Needed: 80,000 small seals a year, four for each pneumatic rotary actuator, to seal its two pistons in their cylinders.

- Cylinder: 21 mm, honed aluminium, with a mouth that opens to 22 mm.
- Piston: 20.5 mm, with a groove 15 mm across at the bottom and 3 mm wide.
- Pressure: 0.1 to 0.6 MPa, from one side only.
- Motion: 29 mm strokes at up to 69 mm/s on average, day in, day out, on one filling of grease.
- Drag: about 7.5 N for each seal, since it costs output torque.
- It enters the cylinder with its unpressurised side first.
- Temperature: 5 to 50 °C.

Pressure comes from one side only, so a U-shaped lip seal fits. It touches lightly at 0.1 MPa and the air itself presses it harder at 0.6. An O-ring would need a fixed squeeze for the worst case and would drag all the time.

The lips flare 0.25 mm past the cylinder wall and past the groove's floor. They are 0.9 mm thick at their ends, the bevel aside, and 1.3 to 1.4 mm at their roots, with a hollow 1.2 mm deep between them. The seal is 2.5 mm wide in a 3 mm groove, which leaves air a way into the hollow.

The heel is no wider than the piston, and the outside widens from there to the lip, so the seal feeds itself into the mouth heel first. The lip's outer edge is bevelled by 0.3 mm.

It is compression moulded in nitrile for the grease, with the mould parted at the lips' ends, away from the sealing bands. The drag is to be tested.

The model, in CadQuery:

```python
"""Piston seal. A U-cup with its heel on z = 0, as moulded: both lips flare past the faces that they press on, and the outer one is bevelled."""

import cadquery as cq

edge_break = 0.3
bore_d = 21
piston_d = 20.5
seal_groove_d = 15
seal_w, seal_lip, seal_flare, seal_hollow = 2.5, 0.9, 0.25, 1.2


def half_section(*points):
    """A closed outline of (radius, z) points, to revolve about Z."""
    return cq.Workplane("XZ").polyline(points).close()


inner, outer = seal_groove_d / 2 - seal_flare, bore_d / 2 + seal_flare
middle = (inner + outer) / 2
seal = half_section(
    (seal_groove_d / 2, 0), (piston_d / 2, 0), (outer, seal_w - 0.6), (outer, seal_w - edge_break), (outer - edge_break, seal_w), (outer - seal_lip, seal_w),
    (middle + 0.3, seal_w - seal_hollow), (middle - 0.3, seal_w - seal_hollow), (inner + seal_lip, seal_w),
    (inner, seal_w), (inner, seal_w - 0.4)).revolve(360, (0, 0, 0), (0, 1, 0))

result = seal
```
